- Moves at least 5 m³/h of pool water outward through a duct.
- Datum: the motor shaft's shoulder, outward positive.
- Shaft seat: Ø4 with a flat 1.6 mm from the axis. An M3 lock nut clamps the hub 12 mm from the shoulder.
- Duct bore: Ø54. Fixed intake ribs end 0.9 mm behind the shoulder; a grille begins 19.1 mm in front.
- Turns anticlockwise seen from the outlet at 3,600 rpm. Torque is 0.09 N m rated, 0.135 N m peak.
- Fine sand and the odd leaf fibre pass through.
- Same part for both pumps; 100,000 a year.

Three blades of 26 mm radius leave 1 mm to the duct. The pitch is 48 mm, so at 60 turns a second the helix advances 2.9 m/s. That is far above the speed the flow needs, which leaves room for slip against the filter's resistance. The delivered flow is still to be tested.

Each blade spans 78° of the 120° available. The blades never overlap, so the mould opens straight along the axis, with a parting that winds along each blade and ramps back to the next. Blades stay within the 12 mm hub and clear ribs and grille.

Glass-filled polypropylene is stiff for blades about 2 mm thick and takes up hardly any water. The flat drives the hub: at 0.135 N m it sees about 170 N over half its width, roughly 13 MPa on average, before counting the nut's friction. The hub is slightly widest along the parting, so both mould halves release.

The part in FreeCAD (millimetres):

```python
"""Propeller. Z points outward; the motor shaft's shoulder, the brief's datum, lies at Z = -29.5 (PROP_BACK)."""

import math
import FreeCAD as App
import Part
from FreeCAD import Vector

PROP_R, PROP_PITCH, PROP_BLADES, PROP_BACK, PROP_FRONT = 26, 48, 3, -29.5, -17.5
SHAFT_D = 6
PROP_SEAT_D = 4
SHAFT_FLAT = 1.6


def sin(degrees):
    return math.sin(math.radians(degrees))


def cos(degrees):
    return math.cos(math.radians(degrees))


def polar(radius, turn):
    return radius * cos(turn), radius * sin(turn)


def ring(points):
    curve = Part.BSplineCurve()
    curve.interpolate(Points=points, PeriodicFlag=True, Parameters=list(range(len(points) + 1)))
    return Part.Wire([curve.toShape()])


def skinned(*bands):
    """The solid inside lofts that follow one another, closed by a flat face at each end."""
    lofts = [Part.makeLoft([ring(points) for points in band], False, len(band) == 2) for band in bands]
    skin = Part.makeCompound([Part.Face(ring(bands[0][0])), *(face for loft in lofts for face in loft.Faces), Part.Face(ring(bands[-1][-1]))])
    skin.sewShape()
    return Part.makeSolid(skin)


BLADE_ROWS = [(-39, PROP_R - 5, 1.0), (-22, PROP_R - 0.6, 1.6), (0, PROP_R, 1.9), (22, PROP_R - 0.4, 1.6), (39, PROP_R - 3.5, 1.0)]  # turn, tip radius, thickness


def blade_z(turn):
    """A left-handed helix: turning anticlockwise about Z throws the water outward."""
    return (PROP_BACK + PROP_FRONT) / 2 - PROP_PITCH * turn / 360


PROP_PARTING = [*[(turn, blade_z(turn)) for turn in range(-40, 41, 20)], (60, blade_z(0))]  # along a blade, and back to the next

sections = []
for turn, tip, t in BLADE_ROWS:
    z = blade_z(turn)
    corners = [(4.5, z - 0.7 * t), (tip, z - t / 2), (tip, z + t / 2), (4.5, z + 0.7 * t)]
    points = [Vector(*polar(radius, turn), height) for radius, height in corners]
    sections.append(Part.makePolygon(points + points[:1]))
blade = Part.makeLoft(sections, True, False, False, 8)

parting = [(turn + k * 360 / PROP_BLADES, z) for k in range(PROP_BLADES) for turn, z in PROP_PARTING]
back, front = ([Vector(*polar(5.6, turn), z) for turn, _ in parting] for z in (PROP_BACK, PROP_FRONT))
waist = [Vector(*polar(5.85, turn), z) for turn, z in parting]  # the hub is widest along the parting

hub = skinned([back, waist], [waist, front])
blades = [blade.rotated(Vector(0, 0, 0), Vector(0, 0, 1), k * 360 / PROP_BLADES) for k in range(PROP_BLADES)]

length = PROP_FRONT - PROP_BACK
bore = Part.makeCylinder(PROP_SEAT_D / 2 + 0.05, length, Vector(0, 0, PROP_BACK))
bore = bore.cut(Part.makeBox(2, SHAFT_D, length, Vector(SHAFT_FLAT + 0.05, -SHAFT_D / 2, PROP_BACK)))

propeller = hub.fuse(blades).cut(bore).removeSplitter()

result = propeller
Part.show(result)
```
